Four posts hold the top plate of a quadcopter 47 mm above its deck, and the battery between the two plates is screwed to the top one. Each post meets a 3.2 mm hole in the 3 mm deck below and another in the 2.5 mm top plate, on one axis, and two of the four also stand in a 5.5 mm bore of a tail fitting along their whole length. At full thrust the 0.5 kg battery may push with 15 N, taken here as sideways and shared by four; rotors shake the joint, the weather is dry, and 800 posts are needed a year.

The tail fitting's 5.5 mm bore sets the thickness: a 5 mm round rod slips in with 0.25 mm all round. Round rod also needs only sawing, facing, drilling and tapping, so the post is a short turning job in aluminium 6061-T6.

Both ends take M3 screws through the plates' 3.2 mm holes. The thread is 8 mm deep, so an 8 mm screw enters 5 mm through the deck and 5.5 mm through the top plate without bottoming. The 2.5 mm tapping hole goes on to 10.5 mm, which gives the tap room to run out.

The wall beside the thread is 1 mm. If one end took all the bending, 3.75 N × 47 mm on a 5 mm rod bored to 3 mm gives 176 / 10.7 = 16 MPa, far below what the alloy bears. A 0.2 mm chamfer takes the burr off each end, so that the faces seat flat and hold the 47 mm.

CAD program (CadQuery, mm):

```python
"""Standoff."""

import cadquery as cq

M3_CORE = 2.5
STANDOFF_D, STANDOFF_L, STANDOFF_THREAD, STANDOFF_DRILL, STANDOFF_BREAK = 5, 47, 8, 10.5, 0.2

post = (
    cq.Workplane("XY")
    .circle(STANDOFF_D / 2)
    .extrude(STANDOFF_L)
    .edges("%CIRCLE")
    .chamfer(STANDOFF_BREAK)
)
for end in ("<Z", ">Z"):
    post = (
        post.faces(end)
        .workplane(origin=(0, 0, 0))
        .cboreHole(M3_CORE, 3, STANDOFF_THREAD, STANDOFF_DRILL)
    )

result = post
```
